The floor frame of a welding positioner has two parallel legs of 100 × 50 × 6 mm steel hollow section, standing on their narrow sides with their inner faces 620 mm apart. Two cross members join them, one under the front and one under the back of the machine's uprights, level with the legs above and below. The tilt drive acts on one side only, so allow for 2.6 kN m of twist about the members' long axis, shared by the pair. The frame is a painted weldment with its joints closed all round, and stands on workshop floors; 300 members are needed a year.

The load is twist, so the section must be closed. I use the legs' own 100 × 50 × 6 tube in S235: it is level with them above and below, and the shop saws one size of stock. Each member takes 1.3 kN m, and the shear is 1,300,000 / (2 × 94 × 44 × 6) = 26 N/mm². An open channel of the same outline and wall would see over 500 and yield.

Both ends are sawn square at 620 mm and butt on the legs' sides, so there is nothing to mitre or cope. Those sides are flat over their middle 84 mm only: above and below, the legs' corners are rounded to 8 mm, and the member's upper and lower walls face a groove that opens to 8 mm. A plain fillet does not close it, so these two walls get a groove weld, filled flush, with a throat of at least 5 mm; the 100 mm walls get fillets. The twist puts 1,300,000 / (2 × 94 × 44) = 157 N on each millimetre of weld, which is 31 N/mm² in that throat. Welding all round would seal hot air inside, so a 5 mm vent is drilled at mid-length through one of the 100 mm walls.

CAD program (build123d, mm):

```python
"""Cross member."""

import math
from build123d import *

HALF_WIDTH = 360
LEG = dict(w=50, h=100, wall=6, r=8)
VENT_D = 5  # lets the air out of closed tubes while they are welded
CROSS_L = 2 * (HALF_WIDTH - LEG["w"])
DOWN = (Align.CENTER, Align.CENTER, Align.MAX)


def outline(points):
    """A polygon; a corner given as (x, y, r) is rounded."""
    with BuildSketch(mode=Mode.PRIVATE) as sketch:
        Polygon(*[p[:2] for p in points], align=None)
        for x, y, *radius in points:
            if radius:
                fillet(sketch.vertices().sort_by_distance((x, y, 0))[0], radius[0])
    return sketch.sketch


def hollow_section(w, h, wall, r):
    with BuildSketch(mode=Mode.PRIVATE) as sketch:
        RectangleRounded(w, h, r)
        RectangleRounded(w - 2 * wall, h - 2 * wall, r - wall, mode=Mode.SUBTRACT)
    return sketch.sketch


def place(origin, x=(1, 0, 0), z=(0, 0, 1)):
    return Plane(origin, x_dir=x, z_dir=z).location


CROSS_HOLES = [(VENT_D, CROSS_L / 2, 1)]
section = LEG
length = CROSS_L
mitres = (0, 0)
holes = CROSS_HOLES

reach = section["w"]
start, end = (reach * math.tan(math.radians(m)) for m in mitres)
with BuildPart() as tube:
    extrude(Plane.XY.offset(-reach) * hollow_section(**section), length + 2 * reach)
    cuts = outline([(-reach, -start), (reach, start), (reach, length + end), (-reach, length - end)])
    extrude(Plane.XZ * cuts, section["h"], both=True, mode=Mode.INTERSECT)
    for d, z, side in holes:
        with Locations(place((side * section["w"] / 2, 0, z), (0, 0, 1), (side, 0, 0))):
            Cylinder(d / 2, section["wall"] + 1, align=DOWN, mode=Mode.SUBTRACT)

result = tube.part
```
